Grease must stay in, and dust out, at the outer end of a wheel hub that turns at 30 rpm. The hub's face has a recess 225 mm across and 3 mm deep round a 160 mm bore, with six M6 threads on a 198 circle. The fixed axle and its lock nut end 7 mm below the bottom of the recess. Screw heads may stand out, but the closure itself must not pass the hub's face. Fitters take it off for every tyre change. 192 are required each year.

With 7 mm free above the axle's end, the closure needn't be domed. A flat disc does it, laser-cut from 2.5 mm S235 sheet, with no press tool.

A 3 mm sheet fills the recess exactly only while it is bare. Some 0.08 mm of powder on each face makes it 3.16 mm, so it passes the hub's face by 0.16 mm, and by the film of sealant besides. The 2.5 mm sheet comes to 2.66 mm with its powder and leaves 0.34 mm for the sealant; the disc lies just under the face, where a kerb or pallet can't catch its edge. At 224 mm across it has 0.5 mm of play all round and drops in by hand. It rests on a ring 32 mm wide round the bore, broad enough for a film of sealant that keeps the grease in.

Six 6.6 mm holes on the 198 circle match the M6 threads. Their edges stay about 10 mm from the rim. The disc is the same on both sides and fits in any of six positions, which helps when it goes back after each tyre change. Getting it off is harder: sunk in the recess with a gap of 0.5 mm and stuck down by sealant, a plain disc gives no tool a hold. So it has two M6 threads on the 198 circle, opposite each other and each midway between two screw holes, cut to 5 mm and tapped after coating; two of its own screws, turned in there, push it off the ring. Between these threads and the bore lie 16 mm of ring with sealant, which keep the grease in. Powder coating protects it from oil and dust.

CAD program (CadQuery, mm):

```python
"""Hub cover."""

from math import cos, radians, sin
import cadquery as cq


def ring(d, count, start=0):
    """Places on a bolt circle."""
    return [(d / 2 * cos(radians(start + 360 * i / count)), d / 2 * sin(radians(start + 360 * i / count))) for i in range(count)]


CLEAR = {3: 3.4, 4: 4.5, 5: 5.5, 6: 6.6, 8: 9, 10: 11, 12: 13.5, 16: 17.5}
CAP_D, CAP_T, CAP_SCREWS = 224, 2.5, ring(198, 6, 15)  # with powder and sealant it stays under the face of a 3 mm recess
JACK_D, CAP_JACKS = 5, ring(198, 2, 45)  # cut to 5, and tapped M6 after coating; two of the cover's screws push it off here

cover = (
    cq.Workplane("XY")
    .circle(CAP_D / 2)
    .extrude(CAP_T)
    .faces(">Z")
    .workplane(origin=(0, 0, CAP_T))
    .pushPoints(CAP_SCREWS)
    .hole(CLEAR[6])
    .faces(">Z")
    .workplane(origin=(0, 0, CAP_T))
    .pushPoints(CAP_JACKS)
    .hole(JACK_D)
)

result = cover
```
